An operator's crank turns this screw with about 1.2 N m to shift a paper guide across a sheet feeder, and the guide must stay put when the crank is let go. Measured from the far side plate's inner face toward the operator, the guide's M16 nut, 30 mm long, travels with its middle between 174 and 339 mm, the screw passes a 20 mm hole in the near plate at 720 to 730 mm, and a bevel gear's 14 mm bore runs from 767 to 795 mm, and the gear's M6 set screw grips the shaft at 774 mm; a 12 mm bush sits in the far plate and ends 13 mm beyond that face. The screw is screwed through the nut from the operator's side, far end first, and 120 a year are made.

The guide has no clamp, so the thread itself must hold it. M16 × 2 climbs at atan(2 / (π × 14.7)) = 2.5°, while friction of 0.15 holds up to 8.5°.

The screw is bright C45 bar, 808 mm long, with a cut thread and turned ends. The thread covers the far 360 mm. The nut needs it only between 159 and 354 mm, but the screw enters through the nut, so the thread has to run right out to the far shoulder. The rest stays plain and passes the 20 mm hole with 2 mm all round.

At 16 mm the bar sags little under its own weight: 5 × 0.0155 N/mm × 765⁴ / (384 × 210,000 × 3,217) = 0.1 mm.

The far end is turned to 11.95 mm to run in the bush, and its shoulder stands 0.2 mm off the bush. The near end is 13.95 mm over 30 mm, for the bevel gear's bore. Blackening protects the thread.

CAD program (OpenSCAD, mm):

```openscad
// Guide screw, along z. z = 0 is midway between the side plates, 360 from the far one's inner face; +z runs toward the far plate.

$fn = 96;

RUN = 0.05;
IN = 360;  // the side plates' inner faces from the middle
PLATE = 10;  // their thickness
OUT = IN + PLATE;
SMALL_BUSH = [12, 18, 24, 3];
CRANK_Y = -455;

// A shaft along z from start: steps are [diameter, z at which it ends]; both ends are chamfered.
module stepped(start, steps, edge = 0.5) {
    last = len(steps) - 1;
    foot = steps[0][0] / 2;
    head = steps[last][0] / 2;
    end = steps[last][1];
    shoulders = [
        for (i = [0 : last - 1], d = [steps[i][0], steps[i + 1][0]])
            [d / 2, steps[i][1]]
    ];
    rotate_extrude()
        polygon(concat(
            [[0, start], [foot - edge, start], [foot, start + edge]],
            shoulders,
            [[head, end - edge], [head - edge, end], [0, end]]
        ));
}

stepped(CRANK_Y + 20, [
    [14 - RUN, CRANK_Y + 50],
    [16, IN - 0.2],
    [SMALL_BUSH[0] - RUN, OUT + SMALL_BUSH[3]]
]);
```
